Two linear actuators lift a field robot's arm. The rear eye of each turns on a shared cross pin, and something must stop the eye from wandering along the pin toward the side plate. Each robot needs two of these parts, so ten a year.

- Pin: 10 mm diameter, hardened steel, fixed in the side plates.
- Gap to fill: 20 mm, from the side plate's inner face to the eye's outer face.
- The eye is 20 mm across and swings through about 68°. It must stay free, with 0.2 to 0.6 mm of end play.
- The actuator's gearbox swings with it and begins 22 mm from the pin's axis.
- The part goes on last, from behind, with pin and actuators already in place. It must come off without drawing the pin.
- No thrust by design, only the eye's sideways drift. Mud, rain and spray.

A closed sleeve would have to be threaded on with the pin, and the brief rules that out. So this is an open ring that snaps on from the side. PA12 gives enough to open and close again, and powder printing needs no tool for ten pieces.

The length is 19.6 mm, which leaves 0.4 of play in the 20 mm gap. The bore is 10.3 mm, loose on the pin. The mouth narrows to 9.3, so each arm springs out by 0.35 mm as the pin passes and then closes behind it. Outside the throat the mouth flares, to guide the ring onto a pin that is hard to see.

The outside is 16 mm across. That leaves a 2.85 mm wall, which bears on the eye's face inside its 20 mm rim and stays 14 mm away from the gearbox.

The part in build123d (millimetres):

```python
"""Turret spacer."""

from build123d import *

CHEEK_IN = 53
ACTUATOR_Y = 23
EYE_D = 10
EYE_WIDE = 20
PIN_PLAY = 0.4


def figure(corners, radius=0, mode=Mode.ADD):
    """A polygon with its corners rounded."""
    turn = sum(a[0] * b[1] - a[1] * b[0] for a, b in zip(corners, corners[1:] + corners[:1]))
    face = Face(Wire.make_polygon(corners if turn > 0 else corners[::-1]))
    add(face.fillet_2d(radius, face.vertices()) if radius else face, mode=mode)


gap = CHEEK_IN - ACTUATOR_Y - EYE_WIDE / 2

with BuildPart() as spacer:
    with BuildSketch():
        Circle(8)
        Circle(EYE_D / 2 + 0.15, mode=Mode.SUBTRACT)
        figure([(0, -4.65), (2.8, -4.65), (9, -7), (9, 7), (2.8, 4.65), (0, 4.65)], mode=Mode.SUBTRACT)
    extrude(amount=gap - PIN_PLAY)

result = spacer.part
```
